We need the piece that holds a grinding wheel on its motor shaft. Take the wheel's outer face as datum. The wheel has a 23 mm bore and sits on a flange whose spigot stops 0.4 mm short of that face. The flange grips the wheel on a ring from 30 to 38 mm diameter, and your piece must press opposite that ring. The shaft's end is threaded M6, right-hand, and stands 9.4 mm proud of the datum. A cover leaves 10.5 mm of room above the wheel.

Seen from your side the shaft turns anticlockwise at 5,500 rpm, with about 0.15 N m of motor torque. Owners change wheels themselves, with bare fingers, in grinding dust. 50,000 a year.

Fingers have to tighten it, so it is a 38 mm disc with twelve shallow flutes round its rim. It bears only on a 4 mm wide land opposite the flange's; inside that the face is set back 0.5 mm, so it can't rock on the wheel's middle.

The body is moulded in PA6-GF30. A plastic M6 thread would wear with every wheel change, so a standard steel nut sits in a hexagon pocket, and three studs are melted over it. The nut rests on a 2.7 mm floor, which takes the clamping force.

The rim and the nut's boss stand up from that floor with a groove between them, which keeps the walls even. With the stakes it is 9.1 mm high, inside the 10.5 mm of room. With this rotation a right-hand thread tightens as the wheel drags.

The part in OpenSCAD (millimetres):

```openscad
// Lock cap. z = 0 is the middle of the wheel's thickness and z points away from
// the motor; the brief's datum, the wheel's outer face, is at z = 1.6.

$fn = 96;
eps = 0.01;

HEX_6 = [10, 5.2];  // across flats, nut
NUT_PLAY = 0.1;
STAKE_D = 3;  // three studs are melted down over a captive nut
STAKE_H = 0.7;
WHEEL_T = 3.2;
FLANGE_D = 38;
FLANGE_LAND = 4;
CAP_TOP = 10;
CAP_NUT = CAP_TOP - HEX_6[1];

face = WHEEL_T / 2;
r = FLANGE_D / 2;

// The heads over a nut whose face lies at z = 0.
module stakes(d = STAKE_D, height = STAKE_H) {
    for (a = [90, 210, 330])
        rotate([0, 0, a])
            translate([HEX_6[0] / 2 + STAKE_D / 4 + 0.1, 0, -eps])
                cylinder(d = d, h = height + eps);
}

// From the nut's face at z = 0 down to its seat.
module nut_pocket() {
    translate([0, 0, -HEX_6[1]])
        cylinder(d = (HEX_6[0] + NUT_PLAY) / cos(30), h = HEX_6[1] + eps, $fn = 6);
}

// Ring groove with a 1 mm fillet along its floor; its walls run on above the cap.
module groove_profile() {
    top = CAP_TOP + HEX_6[1];
    offset(r = 1) offset(delta = -1)
        polygon([
            [r - 3.2, CAP_NUT],
            [r - 2.8, top],
            [7.8, top],
            [8.2, CAP_NUT],
        ]);
}

module cap() {
    rotate_extrude()
        difference() {
            polygon([
                [0, face + 0.5],
                [r - FLANGE_LAND - 0.5, face + 0.5],
                [r - FLANGE_LAND, face],
                [r, face],
                [r - 0.2, CAP_TOP],
                [0, CAP_TOP],
            ]);
            groove_profile();
        }
}

// Finger grips around the rim, widening by 1 degree towards the top.
module grips() {
    h = CAP_TOP - face;
    for (i = [0 : 11])
        rotate([0, 0, 15 + i * 30])
            translate([r + 1.2, 0, face - eps])
                cylinder(
                    r1 = 4 / 2 - eps * tan(1),
                    r2 = 4 / 2 + (h + eps) * tan(1),
                    h = h + 2 * eps
                );
}

module bore() {
    translate([0, 0, face])
        cylinder(d = 6.4, h = CAP_NUT - face + eps);
}

module lock_cap() {
    difference() {
        cap();
        grips();
        bore();
        translate([0, 0, CAP_TOP]) nut_pocket();
    }
    translate([0, 0, CAP_TOP]) stakes();
}

lock_cap();
```
